When carbon thread is flashed in a vacuum coater, carbon flies in all directions. On the insulators behind the thread it would build a conducting film. This part shades them. Sizes in mm from the centre of the source's flange; z 0 is its vacuum face.

- Five 10 mm posts carry up to 30 V at (−9, −19), (19, −9.5), (−9, 0), (19, 9.5) and (−9, 19). Never touch them.
- Their 14 mm collars end at z −6; the thread hangs at z −16.
- It sits on two spacers, 6 across, at (0, ±30), whose lower ends are at z −8. M3 screws pass through them.
- The source is lifted out through a 76 mm port with this part on it.
- Users take it off and scrub it. It gets hot in pulses.
- 300 a year.

A flat disc between thread and insulators is all that this needs. I cut it by laser from 0.91 mm 304 and polish it, so that carbon wipes off and scrubbing does no harm. The laser leaves edges sharp enough to cut the hand that scrubs, so all of them, the holes' too, are broken by 0.2 mm before polishing.

At 72 mm across, it covers nearly the whole port and still passes through with 2 mm all round. On its spacers it hangs 2 mm below the collars and 7 mm above the thread.

Each post passes through a 13 mm hole, which leaves 1.5 mm all round: plenty for 30 V, and for a disc that shifts a little on its screws. A larger hole would let more carbon through. Between neighbouring holes, 6 mm of metal remains, so the disc stays flat.

Two 3.4 mm holes take the screws. Once the old thread is off, only these need undoing, and the disc drops straight off over the posts.

CAD program (build123d, mm):

```python
"""Shadow shield. Hangs between thread and feedthroughs without touching these, and comes off for cleaning.

Here z 0 is the disc's upper face, which lies at z -8 from the flange's vacuum face.
"""

from math import cos, radians, sin
from build123d import *

CUT = Mode.SUBTRACT
CLEAR = {2: 2.4, 3: 3.4, 4: 4.5, 5: 5.5, 6: 6.6, 8: 9}  # clearance holes


def polar(r, angle):
    return r * cos(radians(angle)), r * sin(radians(angle))


def ring_of(r, count, start=0):
    return [polar(r, start + 360 * k / count) for k in range(count)]


SHADOW_D = 72
SHADOW_T = 0.91
SHADOW_EDGE = 0.2  # all edges are broken by so much before polishing, for the hand that scrubs
SHADOW_EYE = 13
SHADOW_SCREWS = ring_of(30, 2, 90)
ELECTRODE_AT = [(19 if k % 2 else -9, 9.5 * (k - 2)) for k in range(5)]  # the thread runs in a W, so that no span touches another


def rod(d, z0, z1, places=((0, 0),), mode=Mode.ADD):
    with Locations(*[(x, y, (z0 + z1) / 2) for x, y in places]):
        Cylinder(d / 2, abs(z1 - z0), mode=mode)


def bore(d, z0, z1, places=((0, 0),)):
    rod(d, z0, z1, places, CUT)


with BuildPart() as part:
    rod(SHADOW_D, -SHADOW_T, 0)
    bore(SHADOW_EYE, -SHADOW_T, 0, ELECTRODE_AT)
    bore(CLEAR[3], -SHADOW_T, 0, SHADOW_SCREWS)
    chamfer(part.edges().filter_by(GeomType.CIRCLE), SHADOW_EDGE)

result = part.part
```
